Hold a 2.5 g video antenna above the tail of a racing quadcopter, so that it survives crashes and can be replaced without tools. The antenna's head is 15 mm in diameter and 11.2 mm long, with a fixed 1.1 mm lead from its lower end, and should stand upright when the craft flies 50 degrees nose down. It goes on a roof plate 1.9 mm thick; from the craft's centre, y toward the tail, the plate's side edges run from x = ±11.2 at y = 10.8 to ±12.8 at y = 15.6, and its tail edge has a notch of 6 mm radius centred at y = 22.3. Screw heads 5.5 mm wide sit at (±11.2, 22.4), and propeller tips sweep circles of 65 mm radius round (±67.5, 67.5). 300 are wanted each year.

Fitting without tools and surviving knocks both point to a part that stretches, so it is moulded in TPU in one piece.

A bridge 2.6 mm thick spans the plate. Hooks at its ends reach round the side edges, with barbs that catch 0.8 mm under the plate and are ramped to snap on from above. A heel in the tail notch stops it from sliding forward, and the flaring edges stop it rearward. The barbs are undercuts, but soft enough to strip off the tool.

The head sits in an open cage that leans back at 40 degrees above level, so 50 degrees of nose-down pitch brings it upright. The cage is only 7 mm wide with a 15 mm round seat, so its bars curve in by about 0.9 mm at each side: they stretch as the head is pushed in sideways, then cup it without glue. A 1.6 mm slot in the lower end bar lets the lead in with the head, since its plug could not be threaded through.

CAD program (build123d, mm):

```python
"""Antenna mount."""

import math
from build123d import *

POST_X, POST_Y = 11.2, 22.4            # standoffs
MOUNT_PLAY = 0.1
PLATE_T = 1.9
TOP_EAR_R, TOP_WAIST = 3.8, 9.8
CAGE_Y, CAGE_Z, CAGE_TILT, CAGE_W = 29.5, 5.1, 40, 7
CAGE_L, CAGE_H, CAGE_CORNER, CAGE_EDGE = 18, 19.6, 1.5, 1
HEAD_L = 11.2
HEAD_D = 15
SLIT_W, SLIT_Y = 1.8, (30.6, 38)
BRIDGE_T, BRIDGE_X, HOOK_H, BARB, HEEL_Y = 2.6, 14.8, 3.8, 0.8, 20
BRIDGE = [(4.5, 16.6, 8), (BRIDGE_X, 10.8, 0.6), (BRIDGE_X, 15.6, 0.6), (4, 22.4, 1)]
NECK_Y = (17.3, 20.8)
COAX_SLOT = 1.6


def polar(radius, angle):
    return radius * math.cos(math.radians(angle)), radius * math.sin(math.radians(angle))


def belt(circles):
    """The face inside a belt led anticlockwise round circles (x, y, r); r < 0 is a hollow, r = 0 a corner."""
    runs = []
    for (x0, y0, r0), (x1, y1, r1) in zip(circles, circles[1:] + circles[:1]):
        way = math.atan2(y1 - y0, x1 - x0) - math.asin(max(-1, min(1, (r1 - r0) / math.hypot(x1 - x0, y1 - y0))))
        out = Vector(math.sin(way), -math.cos(way))
        leave, arrive = Vector(x0, y0) + out * r0, Vector(x1, y1) + out * r1
        runs.append((leave, arrive if (arrive - leave).length > 1e-4 else leave, way))
    edges = []
    for (x, y, r), (_, arrive, before), (leave, end, after) in zip(circles, runs[-1:] + runs, runs):
        if r:
            half = before + math.copysign((math.copysign(1, r) * (after - before)) % math.tau, r) / 2
            edges.append(Edge.make_three_point_arc(arrive, Vector(x + r * math.sin(half), y - r * math.cos(half)), leave))
        if (end - leave).length > 1e-4:
            edges.append(Edge.make_line(leave, end))
    return Face(Wire(edges))


def rounded(corners):
    """The circles for a belt along an anticlockwise polygon with corners (x, y, radius)."""
    circles = []
    for before, (x, y, r), after in zip(corners[-1:] + corners, corners, corners[1:] + corners[:1]):
        a, b = (Vector(*before[:2]) - Vector(x, y)).normalized(), (Vector(*after[:2]) - Vector(x, y)).normalized()
        centre = Vector(x, y) + (a + b).normalized() * r / math.sin(math.acos(a.dot(b)) / 2)
        circles.append((centre.X, centre.Y, math.copysign(r, b.cross(a).Z)))
    return circles


def hollow(first, second, radius):
    """The hollow that touches two circles which follow each other on a belt."""
    a, b = Vector(*first[:2]), Vector(*second[:2])
    span, ra, rb = (b - a).length, first[2] + radius, second[2] + radius
    along, way = (ra ** 2 - rb ** 2 + span ** 2) / (2 * span), (b - a).normalized()
    centre = a + way * along + Vector(way.Y, -way.X) * math.sqrt(ra ** 2 - along ** 2)
    return centre.X, centre.Y, -radius


def both_sides(half):
    """A left-hand half outline, front to rear, with its mirror image."""
    return half + [(-x, y, r) for x, y, r in reversed(half) if abs(x) > 1e-6]


CAGE_PLANE = Plane((0, CAGE_Y, CAGE_Z), x_dir=(1, 0, 0), z_dir=(0, *polar(1, CAGE_TILT)))


def top_outline():
    front, rear = (POST_X, -POST_Y, TOP_EAR_R), (POST_X, POST_Y, TOP_EAR_R)
    nose = hollow((-POST_X, -POST_Y, TOP_EAR_R), front, 14)
    return belt(both_sides([nose, front, (TOP_WAIST + 30, -1.5, -30), (TOP_WAIST + 36, 1, -36), rear, (0, 22.3, -6)]))


def bridge_outline():
    return belt(rounded(both_sides(BRIDGE)))


def slit():
    """The slit in the cage's lower bar, open straight downward."""
    with BuildPart() as blade:
        with Locations((0, sum(SLIT_Y) / 2, 0)):
            Box(SLIT_W, SLIT_Y[1] - SLIT_Y[0], 4 * CAGE_H)
        split(bisect_by=Plane(CAGE_PLANE.origin + CAGE_PLANE.y_dir * (HEAD_D / 2 - 1), z_dir=CAGE_PLANE.y_dir))
    return blade.part


def lead_slot():
    """Lets the antenna's lead in sideways with its head."""
    with BuildPart() as blade:
        with BuildSketch(CAGE_PLANE):
            SlotCenterPoint((CAGE_W / 2, 0), (0, 0), COAX_SLOT)
        extrude(amount=-CAGE_L / 2 - 0.5)
    return blade.part


band, plate = bridge_outline(), top_outline()
side = Plane(CAGE_PLANE.origin, x_dir=CAGE_PLANE.z_dir, z_dir=(1, 0, 0))
with BuildPart(mode=Mode.PRIVATE) as cage:
    with BuildSketch(side) as frame:
        Rectangle(CAGE_L, CAGE_H)
        chamfer(frame.vertices(), CAGE_CORNER)
    extrude(amount=CAGE_W / 2, both=True)
    chamfer(cage.faces().filter_by(Axis.X).edges(), CAGE_EDGE)
with BuildPart() as mount:
    with BuildSketch():
        add(band)
    extrude(amount=BRIDGE_T)
    chamfer(mount.edges().group_by(Axis.Z)[-1], 0.5)
    with BuildSketch():  # a heel that fills the plate's fork
        add(band)
        add(Face(plate.outer_wire().offset_2d(MOUNT_PLAY)), mode=Mode.SUBTRACT)
        Rectangle(2 * POST_X - 2, 2 * HEEL_Y, mode=Mode.INTERSECT)
    extrude(amount=-PLATE_T)
    for margin, top in ((MOUNT_PLAY, 0), (-BARB, -PLATE_T - MOUNT_PLAY)):  # two hooks and their barbs, which are ramped to snap down over the plate's edges
        with BuildSketch(Plane.XY.offset(top)):
            add(band)
            add(Face(plate.outer_wire().offset_2d(margin)), mode=Mode.SUBTRACT)
            Rectangle(2 * POST_X - 2, 4 * POST_Y, mode=Mode.SUBTRACT)
        extrude(amount=-HOOK_H - top)
    chamfer([edge for edge in mount.edges().group_by(Axis.Z)[0] if plate.is_inside((edge.center().X, edge.center().Y, 0))], BARB + 2 * MOUNT_PLAY)
    with BuildSketch(Plane.XZ.offset(-NECK_Y[0])):  # neck, flaring into the bridge
        add(belt(rounded(both_sides([(6, 1, 0), (6, BRIDGE_T - 0.3, 0), (CAGE_W / 2 - 0.3, BRIDGE_T + 1, 2), (CAGE_W / 2 - 0.3, 7, 0.5)]))))
    extrude(amount=NECK_Y[0] - NECK_Y[1])
    add(cage.part)
    with Locations(CAGE_PLANE):
        Cylinder(HEAD_D / 2, HEAD_L + MOUNT_PLAY, mode=Mode.SUBTRACT)  # the bars stretch over the head and cup it from both sides
        with Locations((0, 0, CAGE_L / 2)):  # groove along the end bar
            Box(1.2, CAGE_H + 1, 0.8, mode=Mode.SUBTRACT)
    add([slit(), lead_slot()], mode=Mode.SUBTRACT)

result = mount.part
```
